Behind a snow blower's impeller we need a wall that closes the drum, carries the shaft's rear bearing and passes the whole snow head's load to its coupling. Datum: the shaft's axis, x sideways, z up.

The wall fits between steel sides at x ±129 and under a deck at z 127.5. The floor plate is at z −154.5. The drum, 230 mm outside, butts on its front face. There, too, sits a bearing housing with four M4 screws on a 59 mm circle, at 0, 90, 180 and 270°. Its 42 mm bearing is open toward your wall, and a 26 mm spacer passes through.

M8 coupling bolts come at (±70, −124.5) and (±104, 81.5), from behind, into hexagon standoffs whose M8 studs screw into square weld nuts on the wall's rear face. Each upper one pulls with 440 N or pushes with 600 N. The belt loads the bearing with about 500 N. A 24 mm cable bush goes at (110, 104.5). Wet snow; 3,000 a year.

Everything round this wall is welded steel, so it is a flat mild steel plate, laser-cut, welded in and powder coated.

The upper bolts set the thickness. Each sits 25 mm from a welded side, so 600 N gives 15 N m. Over a strip 60 mm wide and 4 mm thick (160 mm³) that is 94 MPa. The cable hole narrows that strip beside the bolt at x 104, but ends 7 mm short of the side, where the full 15 N m acts. At worst, at x 120, it leaves 47 mm (125 mm³) for 9.6 N m, which makes 77 MPa; mild steel yields at 235 MPa. Four millimetres also holds the M4 threads for the bearing housing, so nothing has to be reached from behind.

The shaft hole is 36 mm. That clears the 26 mm spacer by 5 mm all round, yet covers the outer 3 mm of the bearing, so the plate itself keeps the bearing in its housing.

The bolt holes are 9 mm for M8. The plate is 258 mm wide and ends 14 mm below the lower bolts.

The part in CadQuery (millimetres):

```python
"""Drum back.

x is sideways, y forward, z up. The shaft's axis lies at x = 0, z = 168.5, and the wall's front face at y = 142.
"""

import math
import cadquery as cq

SIDES = (1, -1)  # right, left
CLEAR = {3: 3.4, 4: 4.5, 5: 5.5, 6: 6.6, 8: 9, 10: 11}  # clearance holes, ISO 273
HOUSING_PCD = 59
HOUSING_LIP = 36
WAY_D = 24
AUGER = (335, 122)
WORM_MODULE = 3
WORM_STARTS = 2
WORM_D = 32
WHEEL_TEETH = 20
LEAD_ANGLE = math.asin(WORM_STARTS * WORM_MODULE / WORM_D)
WORM_CENTRES = round((WORM_D + WHEEL_TEETH * WORM_MODULE / math.cos(LEAD_ANGLE)) / 2, 1)
IMPELLER_Z = AUGER[1] + WORM_CENTRES
DRUM_Y = (142, 220)
DRUM_BOX_X = 129
DRUM_BACK_T = 4
DECK_Z = 296
COUPLING_BOLTS = [(s * x, z) for s in SIDES for x, z in ((70, 44), (104, 250))]

HEAD_WAY = (110, 273)

back = (
    cq.Workplane("XZ", origin=(0, DRUM_Y[0] - DRUM_BACK_T, 0))
    .moveTo(0, (30 + DECK_Z) / 2)
    .rect(2 * DRUM_BOX_X, DECK_Z - 30)
    .extrude(-DRUM_BACK_T)
    .edges("|Y")
    .fillet(1)
)
back = back.pushPoints([(0, IMPELLER_Z)]).hole(HOUSING_LIP)
back = (
    back.pushPoints([(0, IMPELLER_Z + s * HOUSING_PCD / 2) for s in SIDES] + [(s * HOUSING_PCD / 2, IMPELLER_Z) for s in SIDES])
    .hole(4)
)
back = back.pushPoints(COUPLING_BOLTS).hole(CLEAR[8])
back = back.pushPoints([HEAD_WAY]).hole(WAY_D)

result = back
```
